A small gripper opens when air at 0.5 MPa pushes a flat steel wedge 5 mm down, and a spring brings it back with 32 to 47 N. Design the piston between air and wedge. It runs in a 14 mm bore that is 14.2 mm long, with a 0.5 mm chamfer at its lower end, and at rest its top stands 0.3 mm above the bore's upper edge. The wedge's upper end is 2.8 mm thick and 8 mm wide, with a hole for a 2.5 mm cross pin 6.7 mm below the piston's top; the wedge ends 2.6 mm above that hole's centre. The piston must also guide this end of the wedge sideways, because the wedge centres the gripped part. The seal is an 11 × 1.5 mm O-ring. Air is dry, so bore and seal get lithium grease when the gripper is put together. Strokes run into millions, and each year takes 300 pistons.

This piston seals and guides at once, so it fits closely: 13.96 mm in the 14 mm bore, which lets the wedge's end move only 0.02 mm off centre. It is turned from 303 stainless steel, and the slot is then milled.

The length is 9.2 mm. At full stroke its lower end is still 0.3 mm short of the bore's end, so practically the whole piston is guided.

Because the fit is close, the O-ring can be squeezed lightly. A groove 11.34 mm in diameter presses the cord by a ninth, which keeps drag low against a spring of 32 N. The groove sits 0.9 mm below the top and leaves the rest of the length for the joint.

A slot 2.9 mm wide and 5.2 mm deep takes the wedge with 0.1 mm of play. The cross hole is reamed 0.02 mm tight, so the piston grips the pin and nothing else is needed to keep it in. Air gives 0.5 × π × 7² = 77 N.

The part in CadQuery (millimetres):

```python
"""Piston, upright as fitted. The origin lies on its axis, 131.5 mm above its top; the cross pin runs along x."""

import cadquery as cq

PRESS = 0.02
PISTON_PLAY = 0.04
GRIP_BORE = 14
SEAL_GLAND = 1.33
SEAL_GROOVE_W = 2
SEAL_LAND = 0.9
PISTON_TOP = -131.5
PISTON_LOW = -140.7
PISTON_SLOT = 5.2
PISTON_SLOT_W = 2.9
PISTON_PIN_Z = -138.2
PISTON_PIN_D = 2.5

PISTON_D = GRIP_BORE - PISTON_PLAY

piston = (
    cq.Workplane("XY", origin=(0, 0, PISTON_LOW))
    .circle(PISTON_D / 2)
    .extrude(PISTON_TOP - PISTON_LOW)
    .faces("<Z or >Z")
    .edges()
    .chamfer(0.3)
)

pin_hole = (
    cq.Workplane("YZ", origin=(0, 0, PISTON_PIN_Z))
    .circle((PISTON_PIN_D - PRESS) / 2)
    .extrude(GRIP_BORE / 2, both=True)
)

groove = (
    cq.Workplane("XY", origin=(0, 0, PISTON_TOP - SEAL_LAND - SEAL_GROOVE_W))
    .circle(GRIP_BORE / 2 + 1)
    .circle(GRIP_BORE / 2 - SEAL_GLAND)
    .extrude(SEAL_GROOVE_W)
)

slot = cq.Workplane("XY", origin=(0, 0, PISTON_LOW)).box(
    PISTON_SLOT_W, GRIP_BORE, PISTON_SLOT, centered=(True, True, False)
)

result = piston.cut(pin_hole).cut(groove).cut(slot)
```
